One dispenser has to draw from bottles 200 to 300 mm deep, measured from rim to floor. Its intake is therefore telescopic, and this is the sliding lower section.

The fixed upper tube is on the bottle's axis. It is 7.6 mm in outside diameter, starts 7 mm below the rim and ends 177 mm below it. A separate gland is pushed over the top of your part. It has a 9.5 mm socket, 10 mm deep, with an inner barb of 9.2 mm, and it stands 4 mm above your part's end. The gland seals and grips on the upper tube. Fully closed, it touches the valve above.

Users slide the section by hand, with about 24 N at the start. A neighbouring tube leaves 8 mm of radius free round the axis. The intake must still draw if its end stands on the bottle's floor. It is immersed in acids, ethanol or bleach, up to 2 g/cm³, and steamed empty at 121 °C. Quantity: 20,000 a year.

The section must slide over a 7.6 mm tube, fit a 9.5 mm socket and stand in reagent. I use extruded FEP tube, cut to length. It resists the liquids and the steam.

The bore is 8.0 mm, which leaves 0.4 mm on the diameter for sliding. The gland does the sealing. A 0.8 mm wall brings the outside to 9.6 mm, slightly tight in the gland's socket. The pull of 24 N acts on 22 mm² of wall, so the stress is 1.1 MPa.

The length is 166 mm. With the gland's 4 mm on top, that equals the upper tube's 170 mm, so the closed intake reaches no deeper than the upper tube alone, 177 mm below the rim. Drawn out to 300 mm, the two tubes still overlap by 43 mm.

The lower end is cut at 30°. Its opening rises 5.5 mm from one side to the other, so it cannot seal itself against the bottle's floor.

The part in CadQuery (millimetres):

```python
"""Lower intake tube."""

import math

import cadquery as cq

DIP_D = 7.6
DIP_WALL = 0.8
DIP_L = 170
GLAND_LIP = 4
LOWER_TUBE = (DIP_D + 0.4 + 2 * DIP_WALL, DIP_WALL, DIP_L - GLAND_LIP, 30)


def tube(d, wall, length, slant=0):
    """A tube from z = 0 up; a slanted lower end is open toward +x."""
    part = cq.Workplane("XY").circle(d / 2).circle(d / 2 - wall).extrude(length)
    if slant:
        rise = math.tan(math.radians(slant))
        wedge = (
            cq.Workplane("XZ")
            .polyline([(-d, -d / 2 * rise), (d, -d / 2 * rise), (d, 3 * d / 2 * rise)])
            .close()
            .extrude(d, both=True)
        )
        part = part.cut(wedge)
    return part


result = tube(*LOWER_TUBE)
```
